This bracket hangs a finger's housing under an arm, and closes the housing's open front. We use 900 a year.

Heights are from the housing's underside, sideways positions from its centreline. The arm's flat underside is at 44 mm. Two M4 screws, 10 mm apart, come down through it by 5.2 mm, into square nuts 7 x 7 x 3.2 mm with a leaf spring beneath, which must not turn.

The housing is 31 mm wide, and its front is flat up to 34.5 mm. Two M3 screws come through it from the finger's back at ±8.5 mm, height 31 mm, and reach 4 mm into the bracket. Two M2 x 6 screws go the other way at ±13.4 mm, height 2.5 mm; nothing may stand proud on that side. A rubber root seals against the bracket between 5 and 22 mm.

The finger's tip, 45 mm below the housing, is pushed with up to 9.6 N. Air reaches 120 kPa.

A captive nut channel is awkward to mill but comes free from an extrusion die. The bracket is therefore a 31 mm slice of 6063-T6 profile, then notched, drilled and tapped.

The section is a 5 mm plate with an 18 mm deep head. The flat plate closes the housing and gives the rubber its sealing face. In the head, a 7.5 mm channel keeps the 7 mm nuts from turning, and it is open at both ends so that they slide in. Its lips are 1.8 mm thick. An M4 at 1 N m pulls with about 1,250 N, and over two lips, 7 mm long, the shear is 50 MPa.

At the lower corners, notches 3 mm deep sink the 2 mm high M2 heads and leave 2 mm of plate under them. The M3 holes are tapped right through. Tapped M5 and M3 holes in the sides are there for side mounting.

The model, in CadQuery:

```python
"""Finger bracket."""

import math
import cadquery as cq

tap_drill = {2: 1.6, 3: 2.5, 4: 3.3, 5: 4.2, 6: 5.0}
clear_hole = {2: 2.4, 3: 3.4, 4: 4.5, 5: 5.5, 6: 6.6}
drill_point = 140
module_w, module_h = 31, 44
bracket_t, head_x, head_z, head_bevel = 5, 18, 35.5, 3.6
channel_x, channel_w, channel_lip, channel_mouth, channel_floor, channel_vee = 11.7, 7.5, 1.8, 4.4, 37, 1.9
profile_corner = 0.4
link_x, link_z, link_thread, link_drill = 4, 39.8, 8, 11  # M5 in both ends of the head
side_z, side_thread, side_drill = 16, 5, 7  # M3 in both edges
lip_screw_y = 8.5
lip_screw_z = 31
corner_y = 13.4
corner_z = 2.5
notch_y, notch_z, notch_depth, notch_corner = 10.5, 6.5, 3, 2.2
port_z = 18


def rounded_bar(corners, width):
    """A bar along Y, centred on the XZ plane, with a section through corners (x, z, radius)."""
    bar = (
        cq.Workplane("XZ", origin=(0, width / 2, 0))
        .polyline([c[:2] for c in corners])
        .close()
        .extrude(width)
    )
    for radius in sorted({c[2] for c in corners}):
        tips = [cq.Vector(x, 0, z) for x, z, r in corners if r == radius]
        bar = (
            bar.edges("|Y")
            .filter(lambda e: any((e.Center() - tip).Length < 1e-4 for tip in tips))
            .fillet(radius)
        )
    return bar


def blind_hole(d, depth, thread=0, thread_depth=0):
    """What a drill, and a tap or reamer after it, take out below z = 0."""
    tip = d / 2 / math.tan(math.radians(drill_point / 2))
    mouth = [(thread / 2, 0), (thread / 2, -thread_depth), (d / 2, -thread_depth)] if thread else [(d / 2, 0)]
    return (
        cq.Workplane("XZ")
        .polyline([(0, 0), *mouth, (d / 2, -depth), (0, -depth - tip)])
        .close()
        .revolve(360, (0, 0, 0), (0, 1, 0))
    )


def bracket_outline():
    """Corners of the bracket's extruded section: a plate, and a head with a channel for M4 nuts."""
    r, lip = profile_corner, module_h - channel_lip
    half = [(channel_mouth / 2, module_h), (channel_mouth / 2, lip), (channel_w / 2, lip),
            (channel_w / 2, channel_floor + channel_vee), (channel_w / 2 - channel_vee, channel_floor)]
    channel = [*((channel_x + x, z, r) for x, z in half), *((channel_x - x, z, r) for x, z in half[::-1])]
    return [(0, 0, r), (bracket_t, 0, r), (bracket_t, head_z, 2 * r), (head_x - head_bevel, head_z, 5 * r), (head_x, head_z + head_bevel, 5 * r),
            (head_x, module_h, 2 * r), *channel, (0, module_h, 2 * r)]


sensor_hole = False

bracket = rounded_bar(bracket_outline(), module_w)

notches = (
    cq.Workplane("YZ")
    .pushPoints([(-module_w / 2, 0), (module_w / 2, 0)])
    .rect(module_w - 2 * notch_y, 2 * notch_z)
    .extrude(notch_depth)
    .edges("|X")
    .fillet(notch_corner)
)
bracket = bracket.cut(notches)

corner_holes = (
    cq.Workplane("YZ")
    .pushPoints([(-corner_y, corner_z), (corner_y, corner_z)])
    .circle(clear_hole[2] / 2)
    .extrude(bracket_t)
)
lip_holes = (
    cq.Workplane("YZ")
    .pushPoints([(-lip_screw_y, lip_screw_z), (lip_screw_y, lip_screw_z)])
    .circle(3 / 2)
    .extrude(bracket_t)
)
bracket = bracket.cut(corner_holes).cut(lip_holes)
if sensor_hole:
    bracket = bracket.cut(cq.Workplane("YZ").center(0, port_z).circle(4 / 2).extrude(bracket_t))

for s in (-1, 1):  # side mounting holes
    link_hole = blind_hole(tap_drill[5], link_drill, 5, link_thread)
    side_hole = blind_hole(tap_drill[3], side_drill, 3, side_thread)
    bracket = bracket.cut(
        link_hole.rotate((0, 0, 0), (1, 0, 0), -90 * s).translate((link_x, s * module_w / 2, link_z))
    ).cut(
        side_hole.rotate((0, 0, 0), (1, 0, 0), -90 * s).translate((bracket_t / 2, s * module_w / 2, side_z))
    )

result = bracket
```
